- Joins a robot arm's first yoke to the reducer that turns it.
- Datum: the reducer's output face and axis; x points to the yoke's cover side.
- Reducer side: output 110 across; eight M5 on a 99 circle at 30, 60, 120, 150, 210, 240, 300 and 330°; a 5 mm dowel at 135°. A seal boss 51 across stands 5.5 proud in the middle, and cables pass through it.
- Yoke side: face at 12 above the datum, in a recess 146 across and 3 deep. Four M6 come in square at (-64, ±11.3) and (-56.3, ±32.5). Four more enter at (38, ±9) and (30, ±26), with heads leaning 20° toward +x. A 5 mm dowel sits at (0, 65).
- Load: 333 N m peak torque, about 235 N m bending.
- 400 a year.

Two screw patterns must share one disc only 12 thick, and the M6 threads sit directly in it. I therefore use 7075-T6, turned for the two centring diameters and then drilled.

The rim is 145.88 across, 0.12 under the yoke's recess. It runs 3 past the datum to form a 110.12 recess that centres on the output. The 52 bore clears the seal boss by 0.5 all round.

The M5 heads sink 5.5 and leave 6.5 under them, so nothing stands up into the yoke. The leaning M6 threads start on small spot faces square to their screws; otherwise the drill would wander.

At 9 kN each, to spare the cast seats under their heads, the M6 screws grip 4 x 9000 x 0.15 x (0.065 + 0.94 x 0.039) = 549 N m, well over 333; the 0.94 is cos 20°, for the leaning four. Those also pull the disc toward +x with 4 x 9000 x sin 20° = 12.3 kN, more than the 10.5 kN that friction can hold, so the 549 counts on the rim bearing against the yoke's recess. Spread over 146 x 2 mm there, the whole pull is 42 MPa, which the casting stands. The rim starts with 0.06 of play all round, so the leaning four must be tightened first: against their own friction of only 5.1 kN they swing disc and yoke about the dowel until the rim bears, and the square four then clamp it there. Both dowel holes are reamed to 4.99, so the pins are held here and none is pressed into the reducer.

The model, in build123d:

```python
"""Shoulder yoke flange."""

import math
from dataclasses import dataclass
from build123d import *

LEAD = 0.5  # lead-in chamfer
PILOT = 3  # depth of a centring recess
RIM_PLAY = 0.12
BOND = 0.04
DOWEL_GRIP = 0.01


@dataclass(frozen=True)
class Thread:
    pitch: float
    clear: float
    bore: float  # counterbore
    head: float
    key: float


M = {2: Thread(0.4, 2.4, 4.4, 3.8, 1.5), 2.5: Thread(0.45, 2.9, 5, 4.5, 2), 3: Thread(0.5, 3.4, 6, 5.5, 2.5),
     4: Thread(0.7, 4.5, 8, 7, 3), 5: Thread(0.8, 5.5, 10, 8.5, 4), 6: Thread(1, 6.6, 11, 10, 5),
     8: Thread(1.25, 9, 15, 13, 6), 12: Thread(1.75, 13.5, 20, 18, 10)}
MOUNT_SCREW_L = {3: 30, 4: 35, 5: 40, 6: 50}
HUB_BACK = -10
SEAL_W = 4
STACK_FRONT = -11
END_TURNS = 4
CORD = 1.5
BRAKE_FLANGE = 4
CAP_H = 9
SHAFT_CONE = 20
RING_SLIP = 0.02
SEAL_FLANGE = 2
SEAL_BOSS = 5.5
BOLT_ANGLES = (30, 60, 120, 150, 210, 240, 300, 330)
DOWEL_ANGLE = 135
DISC_HUB = 4


@dataclass(frozen=True)
class Actuator:
    size: int
    d: float  # reducer and frame flange
    circle: float  # screws of the outer ring
    screw: float
    ring: float  # height of the outer ring
    face: float  # height of the output face
    out_d: float
    out_circle: float
    spline: float
    wave_w: float
    flange: float
    body: float
    shaft: float
    bore: float
    free: float  # bore of the guard tube
    bearing: float
    washer_t: float  # the wave washer's strip
    seal: float
    stator: float
    stack: float
    gap_d: float
    rotor_bore: float
    brake: float
    cap_screw: float
    socket_x: float  # in the two large sizes the plugs pass the actuator's seat
    motor_nm: float
    brake_nm: float
    grams: tuple  # of reducer, motor and brake

    @property
    def reach(self):
        """From the seat on one link to the output face on the next."""
        return self.flange + self.face

    @property
    def stack_back(self):
        return STACK_FRONT - self.stack

    @property
    def brake_front(self):
        return self.stack_back - END_TURNS - 1

    @property
    def brake_back(self):
        return self.brake_front - self.brake

    @property
    def frame_back(self):
        return self.brake_back + BRAKE_FLANGE

    @property
    def back(self):
        return self.brake_back - CAP_H

    @property
    def wave_front(self):
        return self.face - SEAL_FLANGE - 1

    @property
    def seal_floor(self):
        """Of the front seal's seat."""
        return self.face - SEAL_FLANGE + SEAL_W

    @property
    def boss_d(self):
        return self.seal + 4

    @property
    def wave_back(self):
        return self.wave_front - self.wave_w

    @property
    def spigot_d(self):
        return self.circle - self.screw - 11

    @property
    def groove_d(self):
        return self.spigot_d + 4 + CORD

    @property
    def plug_circle(self):
        return self.shaft + 8

    @property
    def cap_circle(self):
        return (self.body + self.stator) / 2

    @property
    def rim_r(self):
        """The middle of the rear cap's rim."""
        return (self.cap_circle - 0.5) / 2

    @property
    def pilot_d(self):
        return self.body - RIM_PLAY

    @property
    def hub_seat(self):
        """The shaft's diameter under the wave plug and the front seal."""
        return self.shaft - BOND

    @property
    def tail(self):
        """Bore of the hubs behind the bearings."""
        return self.bore + 4

    @property
    def dowel_hole(self):
        """In the link or flange on its output."""
        return self.screw - DOWEL_GRIP

    @property
    def mount_thread(self):
        return MOUNT_SCREW_L[self.screw] - self.ring - self.flange + 2

    @property
    def lead_r(self):
        """Where the leads run behind the brake."""
        return self.stator / 2 - 5

    def cone_z(self, r):
        """Where the shaft's cone has that radius."""
        return HUB_BACK + (r - (self.shaft - RING_SLIP) / 2) / math.tan(math.radians(SHAFT_CONE))

    @property
    def board_r(self):
        return self.tail / 2 + DISC_HUB + 0.5


A32 = Actuator(size=32, d=142, circle=132, screw=5, ring=23, face=36, out_d=110, out_circle=99, spline=83, wave_w=12,
               flange=8, body=114, shaft=40, bore=34, free=30, bearing=52, washer_t=0.35, seal=47, stator=100, stack=18, gap_d=74,
               rotor_bore=62, brake=16, cap_screw=3, socket_x=32, motor_nm=2.8, brake_nm=5, grams=(2700, 830, 800))


@dataclass(frozen=True, kw_only=True)
class Link:
    name: str
    bend: Actuator
    roll: Actuator
    r: float  # barrel
    tail: float  # where the cover ends
    half: float  # half the width of the tail
    neck: float  # radius between barrel and tail
    corner: float
    joint: float  # z of the face toward the other barrel
    under: float  # how far the tail's underside rises from it
    rim: float  # z of the cover's seat
    wall: float
    screw: float
    screws: tuple  # the cover's, on one side
    crown: tuple  # the cover's middle line: x, height
    tube: float  # radius round the roll axis
    end: float  # x of the face at the roll joint
    screw_boss: float = 1.3  # a cover screw's boss has this radius more than the screw's diameter
    slope: float = 0  # how far the tail runs out along the tube
    ramp: tuple = ()  # x, height and fall in degrees of a flat on the cover's tail
    edges: tuple = ()  # x, z and radius of the cored edges that the harness bends round


@dataclass(frozen=True, kw_only=True)
class Yoke(Link):
    """Turned by a roll actuator; its barrel holds the bend actuator."""
    face: float  # x of the ring's face with the screws
    bevel: tuple  # of that face's edge: along, across
    heads: float  # x of the seats of those screws
    plate: float  # x of the face that lies on the output flange
    flange_t: float
    flange_d: float
    circle: float
    bolt: float
    outer: tuple  # angles of the screws that show, from the underside
    inner: tuple  # z, y where the screws inside the neck enter the flange
    free: float  # radius that is milled free for the other barrel
    way: float  # cable hole in the ring's plate
    boss: tuple  # rows: x, half width, z0, z1
    well: tuple  # the room in it: radius, x

    @property
    def bed(self):
        """z of the floor round the bend actuator."""
        return self.joint + max(SEAT_RING, self.under + self.wall + 3)


SHOULDER_YOKE = Yoke(
    name="Shoulder yoke", bend=A32, roll=A32, r=82, tail=108, half=58, neck=50, corner=14, joint=-10, under=5, rim=74,
    wall=7, screw=4, screws=((-66, 32), (-12, 73), (47, 57), (98, 38)),
    crown=((0, 29), (55, 25), (108, 15)),
    tube=88, end=156, face=96, bevel=(9, 20), heads=113, plate=122, flange_t=12, flange_d=146, circle=130, bolt=6,
    outer=(10, 30), inner=((38, 9), (30, 26)), free=92, way=62,
    boss=((112, 85, -60, 85), (97, 76, -26, 81), (82, 66, -12, 76), (67, 53, -4, 68)),
    well=((42, 102), (46, 111.5)), edges=((102, 5, 12),))
SEAT_RING = 13  # length of an actuator's seat
INNER_LEAN = 20  # the screws in a yoke's neck point out through the cover's opening, for a straight driver
RING_DOWEL_ANGLE = 90
HIGH = (Align.CENTER, Align.CENTER, Align.MAX)


def polar(d, angles):
    """Places on a circle of that diameter."""
    return [(d / 2 * math.cos(math.radians(a)), d / 2 * math.sin(math.radians(a))) for a in angles]


def both_sides(spots):
    return [(x, side * y) for x, y in spots for side in (-1, 1)]


def top(z):
    return Plane.XY.offset(z)


def across(x, way=1):
    """A face square to the roll axis; its x points to the link's cover."""
    return Plane((x, 0, 0), x_dir=(0, 0, 1), z_dir=(way, 0, 0))


def turned(profile, axis=Axis.Z, mode=Mode.ADD):
    """Revolves corners (radius, place along the axis); a third number rounds that corner."""
    corners = [(p[0], p[1]) if axis == Axis.Z else (p[1], p[0]) for p in profile]
    with BuildSketch(Plane.XZ) as section:
        with BuildLine():
            Polyline(*corners, close=True)
        make_face()
        for corner, p in zip(corners, profile):
            if len(p) > 2:
                fillet(section.vertices().sort_by_distance((*corner, 0))[0], p[2])
    revolve(section.sketch, axis, mode=mode)


def drilled(face, spots, d, deep, above=0):
    """Holes that go into a face; they also clear what stands above it."""
    with Locations(face.offset(above)), Locations(*spots):
        Cylinder(d / 2, deep + above, align=HIGH, mode=Mode.SUBTRACT)


def ring_screws(link):
    """Those of a yoke's screws on its output flange that show."""
    return both_sides(polar(link.circle, [180 - a for a in link.outer]))


def neck_screws(link, x):
    """The others: for each pair, the face square to them where they pass x, and their spots on it."""
    way = Vector(-1, 0, 0).rotate(Axis.Y, INNER_LEAN)
    return [(Plane(Vector(link.plate, 0, z) + way * (x - link.plate) / way.X, (0, 1, 0), way), [(-y, 0), (y, 0)]) for z, y in link.inner]


def flange_place(link):
    """Where a yoke's output flange lies in it."""
    return across(link.plate + link.flange_t, -1).location


def flange_holes(a, thick):
    drilled(top(thick), polar(a.out_circle, BOLT_ANGLES), M[a.screw].clear, thick)
    drilled(top(thick), polar(a.out_circle, BOLT_ANGLES), M[a.screw].bore, a.screw + 0.5)
    drilled(top(thick), polar(a.out_circle, [DOWEL_ANGLE]), a.dowel_hole, thick)


def flange_profile(a, d, thick, bore):
    """A disc that is centred on a reducer's output: outside from its face down, then inside up, past the seal cover's boss."""
    r, pilot, boss = d / 2, (a.out_d + RIM_PLAY) / 2, a.boss_d / 2 + 0.5
    way = [(boss, 0), (boss, SEAL_BOSS + 0.5), (bore / 2, SEAL_BOSS + 0.5)] if bore / 2 < boss else [(bore / 2, 0)]
    return [(r - LEAD, thick), (r, thick - LEAD), (r, -PILOT), (pilot + LEAD, -PILOT), (pilot, LEAD - PILOT), (pilot, 0),
            *way, (bore / 2, thick - 1), (bore / 2 + 1, thick)]


def neck_threads(link):
    """In an output flange; each starts on a spot face that is square to its screw."""
    start = M[link.bolt].clear / 2 * math.tan(math.radians(INNER_LEAN)) + 0.1
    return [(Plane(flange_place(link).inverse() * face.location).offset(-start), spots) for face, spots in neck_screws(link, link.plate)]


link = SHOULDER_YOKE

a = link.roll
with BuildPart() as flange:
    turned(flange_profile(a, link.flange_d - RIM_PLAY, link.flange_t, a.boss_d + 1))
    flange_holes(a, link.flange_t)
    drilled(top(link.flange_t), ring_screws(link), link.bolt, link.flange_t + PILOT)
    drilled(top(link.flange_t), polar(link.circle, [RING_DOWEL_ANGLE]), a.dowel_hole, link.flange_t + PILOT)
    for face, spots in neck_threads(link):
        drilled(face, spots, M[link.bolt].clear, 0, above=3)
        drilled(face, spots, link.bolt, link.flange_t + 1)

result = flange.part
```
